Datum: the wheel's underside, on its own axis; mm.

- Second reduction wheel of a servo, 5:1, with 0.11 N m at stall.
- Driving pinion: 10 teeth, module 0.3, 20°, shift +0.4, tip 3.82, 9.2 away, z -0.4 to 1.45.
- A fixed tower, 7.2 across, stands on the wheel's axis and reaches up to z 2.8. The wheel must turn round and over it.
- A steel pinion on the same axis carries the wheel. Its lower end, z 2.85 to 4.5, is turned down to tooth stubs 3.08 across.
- Neighbours on the driving pinion's axis: a gear 7.2 across from z 1.5 to 5.2, and a wheel 15.8 across above that.
- Greased. 50,000 a year.

A tower on the axis rules out a flat disc. The wheel becomes a drum: teeth at the foot, a wall round the tower, and a roof that holds the pinion.

Hard-drawn CW617N brass is turned to this shape in two chuckings and then hobbed. The 50 teeth have a face of 1.1. At stall they carry 0.11 / 0.0075 = 15 N, roughly 100 MPa at the root, well within the brass's 350.

- Inside, the drum is 7.8 across, 0.3 a side clear of the tower; the roof clears its top by 0.2.
- Outside it is 9.5, which leaves a wall of 0.85 and passes the gear next to it by 0.85.
- The roof is 1.5 thick with a 3.0 hole. The pinion's hard stubs, 0.04 a side larger, bite into it like a knurl and carry the torque without a key.

The model, in CadQuery:

```python
"""Second wheel."""

import math
import cadquery as cq

PRESSURE_ANGLE, BACKLASH = 20, 0.02
BRASS_WHEEL = (0.3, 50, 0.3, 15.78)  # module, teeth, shift, tip
Z_WHEEL_2, WHEEL_2_FACE = 29.7, 1.1
Z_DRUM_TOP = 34.2
EDGE = 0.1
DRUM_D, DRUM_CHAMFER = 9.5, 0.45
DRUM_BORE, DRUM_ROOF = 7.8, 1.5
SMALL_SEAT = 3.0


def tooth_gaps(gear, height):
    """The involute gaps between the teeth, from z = 0 up to height. A tooth points along +X."""
    module, teeth, shift, tip = gear
    alpha = math.radians(PRESSURE_ANGLE)
    pitch_r = module * teeth / 2
    root_r = pitch_r - (1.25 - shift) * module
    tooth = module * (math.pi / 2 + 2 * shift * math.tan(alpha)) - BACKLASH

    def flank(r, side):
        roll = math.acos(min(1, pitch_r * math.cos(alpha) / r))
        half = math.pi / teeth - tooth / (2 * pitch_r) - (math.tan(alpha) - alpha) + (math.tan(roll) - roll)
        return (r * math.cos(half), side * r * math.sin(half))

    foot_r, top_r = root_r + 0.2 * module, tip / 2 + 0.01
    left, right = ([flank(foot_r + (top_r - foot_r) * k / 5, side) for k in range(6)] for side in (1, -1))
    gap = (
        cq.Workplane("XY")
        .spline(right)
        .lineTo(top_r + module, 0)
        .lineTo(*left[-1])
        .spline(left[-2::-1], includeCurrent=True)
        .spline([(root_r, 0), right[0]], includeCurrent=True)
        .close()
        .extrude(height)
        .val()
    )
    return (
        cq.Workplane("XY")
        .polarArray(0, 180 / teeth, 360, teeth)
        .eachpoint(lambda loc: gap.moved(loc))
    )


DRUM_H = Z_DRUM_TOP - Z_WHEEL_2

a, b, drum = SMALL_SEAT / 2, BRASS_WHEEL[3] / 2, DRUM_D / 2
wheel = (
    cq.Workplane("XZ")
    .polyline([(DRUM_BORE / 2, 0), (b - EDGE, 0), (b, EDGE), (b, WHEEL_2_FACE - EDGE), (b - EDGE, WHEEL_2_FACE), (drum, WHEEL_2_FACE),
               (drum, DRUM_H - DRUM_CHAMFER), (drum - DRUM_CHAMFER, DRUM_H), (a + EDGE, DRUM_H), (a, DRUM_H - EDGE),
               (a, DRUM_H - DRUM_ROOF), (DRUM_BORE / 2, DRUM_H - DRUM_ROOF)])
    .close()
    .revolve(360, (0, 0, 0), (0, 1, 0))
    .cut(tooth_gaps(BRASS_WHEEL, WHEEL_2_FACE))
)

result = wheel
```
